Someone catches the mains cord of a bedside pump with a foot, and the plug must stay in. This part holds it there. Datum is the face of the pump's inlet, midway between two posts.

- Posts: 7 mm across, 40 mm apart, with cross holes of 2 mm, in line with each other, 2.2 mm above the face.
- Connector: body 33 mm wide, reaching 30 mm from the face, then a round rubber sleeve 10 mm across on the cord.
- It swings aside by hand, without tools, and cannot be lost.
- Once over the cord it must stay by itself.
- Wiped daily with ethanol or dilute bleach.
- We need 10,000 a year.

A single bent wire can be hinge, loop and catch at once. I use 1.5 mm stainless 304, which turns freely in the 2 mm holes. Ethanol does it no harm, but dilute bleach that dries in the holes can pit it, so the bleach must be wiped off with water.

The ends point inward through the posts and finish level with their inner faces, so the wire has to be sprung apart to come out. Outside the posts the legs stand 52 mm apart, then lean in to 35 mm at the far end. That leaves 33.5 mm clear for the 33 mm body. The crossbar lies 30 mm from the hinge, so its near side is about 31.5 mm from the inlet's face when the bail stands square to it, and 30.8 mm when the kink is down on the sleeve, just behind the connector. On its way there it must pass the body's back edge, and it clears one up to 18 mm high. I have no height for the body: measure it before the wire is bent. Legs 1 mm longer clear 23 mm.

In its middle the crossbar has a kink 12 mm deep for the sleeve. Its corners are 9 mm apart at the mouth and 15 mm inside, between wire centres, but the bends round them off: about 8.6 mm is clear at the mouth and 12.4 mm at the widest. The 10 mm sleeve lies at the bottom of the kink, where 10.3 mm is clear, and must squeeze by 1.4 mm to come back out through the mouth. That snap holds the bail. A kink 9 mm deep, with its corners 10 mm apart at the mouth and 13 mm inside, would stop the sleeve with its middle barely past the mouth: 9.2 mm is clear at that mouth and 9.4 mm where the sleeve stops. That is only 0.2 mm of snap, too little to hold the bail. All bends have a 2 mm radius, so one tool makes them.

CAD program (build123d, mm):

```python
"""Cord bail. The origin is on the hinge line, midway between the posts and 2.2 mm above the inlet's face; with the bail over the cord, +Y points away from that face."""

from build123d import *

INLET_HOLES = 40
BAIL_D = 1.5
BAIL_L = 30
BAIL_R = 2
POST_D = 7
BAIL_SPAN, BAIL_BOW, KINK = INLET_HOLES + POST_D + 2 * BAIL_R + 1, 35, (9, 15, 12)  # goes behind a C17 connector 33 wide and 30 long; the kink (throat, width, depth, between wire centres at the corners before they are rounded) snaps over its 10 mm sleeve
BAIL_HALF = [((INLET_HOLES - POST_D) / 2, 0, 0), (BAIL_SPAN / 2, 0, 0), (BAIL_BOW / 2, BAIL_L, 0), (KINK[0] / 2, BAIL_L, 0), (KINK[1] / 2, BAIL_L, -KINK[2])]
BAIL_PATH = BAIL_HALF + [(-x, y, z) for x, y, z in BAIL_HALF[::-1]]

with BuildPart() as bail:
    with BuildLine():
        FilletPolyline(*BAIL_PATH, radius=BAIL_R)
    with BuildSketch(Plane.YZ.offset(BAIL_PATH[0][0])):
        Circle(BAIL_D / 2)
    sweep()

result = bail.part
```
